The long top edge of a robot's cabinet has to be closed between two corner pieces. They are rounded to 22 mm, and their ends lie 308 mm either side of the wall's middle. Measure inward from the wall's outer face and down from the top sheet's underside. A frame tube lies 8 mm in, from 19 to 57 mm down. The side panel lies on the wall's face and ends 23 mm down; three M5 screws pass through it into the tube, 37 mm down, in the middle and at ±291 mm. The top sheet begins 23 mm in, and M4 screws hold it 35 mm in, at ±296 mm. Up to 300 N of parts may rest on the sheet. People see and touch this edge daily. Two per robot, 100 a year.

The shape is the same along its whole length, so one extruded section in 6063 does it: sawn to 615.6 mm, drilled and powder coated. That leaves 0.2 mm at each corner piece.

The upright wall is 8 mm thick and fills the gap to the frame tube, so the M5 screws clamp on solid metal. It reaches 54 mm down, which backs the panel's top 31 mm. The outer edge is rounded to 22 mm and carries on the line of the corners.

A leg 5 mm thick reaches 42 mm inward. The sheet rests on its last 19 mm, and each M4 screw finds seven turns of thread. A 9 mm gusset stiffens the angle and stays 5 mm above the tube. Where the gusset ends, the rounding leaves the leg 4.42 mm thick. Even with all 300 N on 100 mm of the leg's tip, 25 mm from there, the stress is 7500 / 326 = 23 MPa.

CAD program (CadQuery, mm):

```python
"""Side edge rail."""

import cadquery as cq

PLATE_3 = 3.04
DECK_Z = 607
CABINET = (323, 358)
CABINET_R = 22
CABINET_TOP, LINING, CORNER_LEG = DECK_Z - PLATE_3, 8, 50
PANEL_TOP_SCREW = 67
PANEL_SCREW_Z = (361, 538, 567)
RAIL_BOTTOM, RAIL_LEG, RAIL_LEG_THICK = 550, 42, 5
DECK_SCREW_IN = 35
DECK_SCREW_END = 62

SIDES = {"end": CABINET[0], "side": CABINET[1]}


def top_screws(half):
    return [(PANEL_SCREW_Z[2], x) for x in (PANEL_TOP_SCREW - half, 0, half - PANEL_TOP_SCREW)]


def edge_rail_section():
    """x inward from the cabinet's face, y up from the floor; the top sheet's underside is at CABINET_TOP."""
    under = CABINET_TOP - RAIL_LEG_THICK
    return [(0, RAIL_BOTTOM), (LINING, RAIL_BOTTOM), (LINING, under - 9), (LINING + 9, under), (RAIL_LEG, under), (RAIL_LEG, CABINET_TOP), (0, CABINET_TOP)]


def edge_rail_half(which):
    return SIDES[which] - CORNER_LEG - 0.2


def deck_screw_spots(which):
    end = SIDES[which] - DECK_SCREW_END
    return (-end, 0, end) if which == "end" else (-end, end)


def edge_rail(which):
    rail = (
        cq.Workplane("XY")
        .polyline(edge_rail_section())
        .close()
        .extrude(edge_rail_half(which), both=True)
        .edges("|Z and <X and >Y")
        .fillet(CABINET_R)
    )
    panel_holes = (
        cq.Workplane("YZ")
        .pushPoints(top_screws(SIDES[which]))
        .circle(6 / 2)
        .extrude(LINING + 0.5)
    )
    deck_holes = (
        cq.Workplane("XZ", origin=(0, CABINET_TOP, 0))
        .pushPoints([(DECK_SCREW_IN, x) for x in deck_screw_spots(which)])
        .circle(4 / 2)
        .extrude(RAIL_LEG_THICK + 0.5)
    )
    return rail.cut(panel_holes).cut(deck_holes)


result = edge_rail("side")
```
